Each arm of our spraying drone folds down for transport, and a gloved hand must lock and free it without tools. Design the part that the hand turns.

It runs on an upright M6 stud, pitch 1 mm, fixed in the arm, and presses on the flat roof of the hinge. Datum is the top of that roof, at the stud. The roof ends 5 mm outboard, where its 6.6 mm slot for the stud is open. The stud's head, 11.4 mm across and 3.3 mm high, starts 19 mm up and keeps the part from being lost. A plate 1.5 mm thick lies on the roof from 11 mm inboard.

The arm's pivot is 26 mm inboard and 35 mm down. Once freed, the part must swing off the roof with the arm. A hard landing pulls on it with about 1.2 kN. Rotor vibration must not loosen it. 360 a year.

To swing off, the knob must first rise. With a foot of 7 mm radius, its inner edge clears the roof's end only after 7.7 mm of lift. I give it 9 mm of thread, so it climbs 10 mm before it meets the stud's head.

The grip is 28 mm across with six flutes, for gloves. That would overlap the plate on the roof, so it stands on a neck 14 mm across and 5 mm high and passes 3.5 mm above the plate. A dish in the top, 18 mm wide and 3 mm deep, takes the stud's head.

It is milled from 6061-T6 and anodised. The landing pull of 1.2 kN shears about half the thread's cylinder, π × 6 × 9 / 2 = 85 mm², at 14 MPa. A 2 mm hole in the side of the neck holds a nylon pellet that drags on the thread, so vibration does not turn the knob.

CAD program (build123d, mm):

```python
"""Lock knob. A fluted nut that runs on a headed stud in the arm."""

from build123d import *

KNOB_D = 28
KNOB_H = 12
KNOB_NECK = (14, 5)
KNOB_DISH = 18
KNOB_THREAD = 9
KNOB_FLUTES, FLUTE_D, FLUTE_DEPTH = 6, 10, 2.5
PELLET_D = 2
PELLET_Z = 2.5
UP = (Align.CENTER, Align.CENTER, Align.MIN)
CUT = Mode.SUBTRACT

neck, height = KNOB_NECK
with BuildPart() as part:
    Cylinder(neck / 2, height, align=UP)
    with BuildSketch(Plane.XY.offset(height)) as grip:
        Circle(KNOB_D / 2)
        with PolarLocations((KNOB_D + FLUTE_D) / 2 - FLUTE_DEPTH, KNOB_FLUTES):
            Circle(FLUTE_D / 2, mode=CUT)
        fillet(grip.vertices(), 1.5)
    extrude(amount=KNOB_H - height)
    with Locations((0, 0, KNOB_H)):
        CounterBoreHole(3, KNOB_DISH / 2, KNOB_H - KNOB_THREAD)
    with Locations(Pos(0, 0, PELLET_Z) * Rot(0, 90, 0)):
        Cylinder(PELLET_D / 2, neck, align=UP, mode=CUT)

result = part.part
```
